A thermal camera in a robot's head looks out through a germanium disc, 100 mm across and 3 mm thick, which needs a rainproof mount in the head's plastic window. Take the disc's back face and axis as the datum. The window is 3 mm thick, curved to about 694 mm radius in plan, with a 100.4 mm hole, and its inner face is 8.9 mm forward on the axis. A foam ring, 92 × 100 mm and 3 mm thick when free, seals the disc's front, and a 2 mm ring with four M3 screws on a 112 mm circle closes the back. The camera's 40 mm lens tilts ±20° about an axis 57.5 mm behind the datum, with its front 50 mm from that axis. Outdoors, -10 to 55 °C; 50 a year.

Germanium is brittle and hardly shrinks, while plastic does, so the disc must float. Its seat is 101 mm across, half a millimetre free all round. From 20 °C down to -10 °C an ASA seat of that size closes by only about 0.3 mm. The ledge stands 5 mm forward, which leaves 2 mm for the foam and squeezes it by a third.

At full tilt the upper edge of the lens's beam is about 44 mm off the axis at the ledge and 46 mm at the front. A 92 mm bore that flares to 94 mm just clears that straight beam; at full tilt the outermost part of the picture may lose some light.

Behind the window, a 124 mm flange follows its curve for bonding, and a 100 mm spigot centres it in the hole. The flange has room for four M3 inserts between seat and rim. It is printed in ASA, spigot down, so the sealing ledge is a clean top face. Paint then closes the pores.

CAD program (build123d, mm):

```python
"""Window cell. Its spigot enters the head's window and its flange is bonded behind it. The germanium lies on a seal against its ledge, with 0.5 of play all round."""

import math
from build123d import *

def circle(radius, count, first=0):
    """Points evenly spaced on a circle."""
    return [(radius * math.cos(a), radius * math.sin(a)) for a in (math.radians(first + 360 * k / count) for k in range(count))]


WALL = 3  # formed shells
BOND = 0.1
FAR = 700  # beyond any panel
FACE_R, FACE_Y = 700, 102  # the face's curve in plan, and its foremost point
THERMAL_X = -80
GERMANIUM_D = 100
CELL_D, CELL_BORE, CELL_SEAT, CELL_HEIGHT, CELL_SCREWS = 124, 92, 5, 10, circle(56, 4, 45)  # the germanium window's cell, from its back
CELL_SINK = 15
SMALL_INSERT = (4, 4)
LEAD = 0.5  # lead-in chamfers
TILT_Z = 1461


def rounded(points, closed=True, grow=0):
    """A line through points (x, y, corner radius if any), moved to its right by grow."""
    spots, n, corners = [Vector(p[:2]) for p in points], len(points), []
    for k, p in enumerate(spots):
        come = (p - spots[k - 1] if closed or k else spots[1] - p).normalized()
        go = (spots[(k + 1) % n] - p).normalized() if closed or k < n - 1 else come
        turn = math.atan2(come.cross(go).Z, come.dot(go))
        right = (come + go).normalized().cross(Vector(0, 0, 1))
        p += right * (grow / math.cos(turn / 2))
        r = math.copysign(points[k][2], turn) + grow if len(points[k]) > 2 else 0
        back = r * math.tan(turn / 2)
        corners.append((p - come * back, p - right * (r / math.cos(turn / 2) - r), p + go * back) if back > 1e-6 else (p,))
    edges = []
    for k, corner in enumerate(corners):
        if len(corner) > 1:
            edges.append(Edge.make_three_point_arc(*corner))
        if (closed or k < n - 1) and (corners[(k + 1) % n][0] - corner[-1]).length > 1e-6:
            edges.append(Edge.make_line(corner[-1], corners[(k + 1) % n][0]))
    return Wire(edges)


def outline(points, grow=0):
    """The face inside anticlockwise points (x, y, corner radius if any), grown all round."""
    return Face(rounded(points, grow=grow))


def rod(plane, d, start, end):
    return Solid.make_cylinder(d / 2, end - start, plane.offset(start))


def moved(plane, *by):
    return Plane(plane.location * Pos(*by))


def seen_from(plane, shape):
    return plane.location.inverse() * shape


def drill(plane, points, d, start=-FAR, end=FAR):
    """Round holes at points of a plane, in the piece being built."""
    add([rod(moved(plane, *p[:2]), d, start, end) for p in points], mode=Mode.SUBTRACT)


def turned(profile, mode=Mode.ADD):
    """Revolves points (diameter, z) about z, in the piece being built."""
    revolve(Plane.XZ * Face(Wire.make_polygon([(d / 2, z) for d, z in profile])), Axis.Z, mode=mode)


def face_drum(depth):
    """The solid behind the face's curve, less depth; chin and brow fall back."""
    r = FACE_R - depth
    profile = Plane((0, FACE_Y - FACE_R, 0), x_dir=(1, 1, 0), z_dir=(1, -1, 0)) * outline([(500, 1350), (r - 18, 1350), (r, 1385, 20), (r, 1568, 70), (r - 30, 1620), (500, 1620)])
    return Solid.revolve(profile, 90, Axis((0, FACE_Y - FACE_R, 0), (0, 0, 1)))


def germanium_plane():
    """The back of the germanium window and of its cell."""
    way = Vector(THERMAL_X, math.sqrt(FACE_R**2 - THERMAL_X**2), 0).normalized()
    return Plane(Vector(0, FACE_Y - FACE_R, TILT_Z) + way * (FACE_R - CELL_SINK), z_dir=way)


spigot, seat, (insert, length) = GERMANIUM_D, GERMANIUM_D + 1, SMALL_INSERT
with BuildPart() as cell:
    add(rod(Plane.XY, CELL_D, 0, CELL_SINK) & seen_from(germanium_plane(), face_drum(2 * (WALL + BOND))))
    turned([(0, 0), (spigot, 0), (spigot, CELL_HEIGHT - LEAD), (spigot - 2 * LEAD, CELL_HEIGHT), (0, CELL_HEIGHT)])
    turned([(0, 0), (seat + 2 * LEAD, 0), (seat, LEAD), (seat, CELL_SEAT), (CELL_BORE, CELL_SEAT), (CELL_BORE + 2, CELL_HEIGHT), (0, CELL_HEIGHT)], Mode.SUBTRACT)
    drill(Plane.XY, CELL_SCREWS, insert, 0, length + 1.5)

result = cell.part
```
